A float frame stands above the deck of an underwater vehicle on four supports. This part is one of the front two; the same part should serve both sides. Distances run along it in plan, from the upper bolt.

- Upper end: under the frame's flat underside, with an M5 bolt at 0 and an M4 bolt at 25 mm.
- Lower end: on a flat pad 82 mm below that underside, with M4 screws at 130 and 143 mm.
- Load: a hand may snatch the frame with 220 N, up or down. At a front corner, nearly all of it comes here. At the stern, 175 mm behind the rear supports, it levers 185 N onto each front one, 104 mm ahead of them. Reckon with 220 N.
- Hands and the tether will brush against it.
- Salt water.
- 60 a year, with no tooling.

Two parallel seats, one above the other and 130 mm apart, call for a cranked strip: laser-cut 5052-H32, bent twice, tumbled and anodised. It is symmetrical about its length, so one part fits port and starboard.

The strip is 20 mm wide and 8 thick. In the worst case it is a plain cantilever from the first foot screw. Then 220 N x 130 mm = 28.6 N m acts on the 15.5 mm left beside the hole, which gives 173 MPa, against a yield near 190. The two bolts at the top keep that end from turning, and roughly halve the figure. A strip 4 mm thick would see 692 MPa, or about 346 MPa with its top held, and bend for good.

The screws must reach through the 8 mm. The frame's designer is asked for an M5 x 55 and an M4 x 20 at the upper end, and the pad's designer for two M4 x 55 at the foot. In water the pair weighs 48 g more than two 4 mm strips, which is asked off the vehicle's trim weights.

The slope between the bends is 47 degrees. Inside radii of 12 mm, one and a half times the thickness, suit this alloy. The hole at 130 mm starts 5 mm from the lower bend, too near to stay round, so it is drilled after bending. The ends are rounded to 6 mm for hands and tether.

The part in build123d (millimetres):

```python
"""Leg. Cranked flat bar; its underside at the M5 bolt is the origin, 8 mm below the frame's underside."""

import math
from build123d import *

Z = Vector(0, 0, 1)
CLEAR = {2.2: 2.5, 2.5: 2.9, 2.9: 3.3, 3: 3.4, 4: 4.5, 5: 5.5}  # clearance holes, ISO 273
FRAME_Z = 302
LEG_W = 20
LEG_T = 8
LEG_BEND_R = 12
LEG_CORNER = 6
LEG_FOOT_Z = 220
LEG_RUN, LEG_HOLES = (-10, 44, 114, 151), ((0, 5), (25, 4), (130, 4), (143, 4))  # from the M5 bolt: ends and bends; holes and their screws (the one at 130 is drilled after bending)


def seat(at, way=Z, x=None):
    """A place whose z points along way."""
    return Plane(origin=at, z_dir=way, x_dir=x).location


def across(y):
    """The plane of (x, z) outlines at y; it faces -y."""
    return Plane.XZ.offset(-y)


def outline(corners):
    """A face from corners (x, y) or (x, y, radius)."""
    runs = []
    for before, corner, after in zip(corners[-1:] + corners[:-1], corners, corners[1:] + corners[:1]):
        p = Vector(*corner[:2])
        if len(corner) == 2:
            runs.append([p])
            continue
        a, b = ((Vector(*q[:2]) - p).normalized() for q in (before, after))
        half, r = math.acos(a.dot(b)) / 2, corner[2]
        runs.append([p + a * (r / math.tan(half)), p + (a + b).normalized() * (r / math.sin(half) - r), p + b * (r / math.tan(half))])
    edges = []
    for run, following in zip(runs, runs[1:] + runs[:1]):
        edges += [Edge.make_three_point_arc(*run)] if len(run) == 3 else []
        edges.append(Edge.make_line(run[-1], following[0]))
    return Face(Wire(edges))


def prism(plane, corners, length, mode=Mode.ADD):
    extrude(plane * outline(list(corners)), amount=length, dir=plane.z_dir, mode=mode)


def bosses(spots, way, d, length, mode=Mode.ADD):
    with Locations(*(seat(at, way) for at in spots)):
        Cylinder(d / 2, length, align=(Align.CENTER, Align.CENTER, Align.MIN), mode=mode)


def holes(spots, way, d, depth):
    bosses(spots, way, d, depth, Mode.SUBTRACT)


LEG_DROP = FRAME_Z - LEG_T - LEG_FOOT_Z
LEG_SLOPE = math.degrees(math.atan2(LEG_DROP, LEG_RUN[2] - LEG_RUN[1]))

start, knee, ankle, toe = LEG_RUN
mitre = LEG_T * math.tan(math.radians(LEG_SLOPE / 2))
with BuildPart() as leg:
    prism(across(LEG_W / 2), [(start, 0), (knee, 0, LEG_BEND_R), (ankle, -LEG_DROP, LEG_BEND_R + LEG_T), (toe, -LEG_DROP), (toe, LEG_T - LEG_DROP),
                              (ankle + mitre, LEG_T - LEG_DROP, LEG_BEND_R), (knee + mitre, LEG_T, LEG_BEND_R + LEG_T), (start, LEG_T)], LEG_W)
    fillet(leg.edges().filter_by(Axis.Z), LEG_CORNER)
    for run, size in LEG_HOLES:
        holes([(run, 0, LEG_T)], -Z, CLEAR[size], 2 * LEG_DROP)

result = leg.part
```
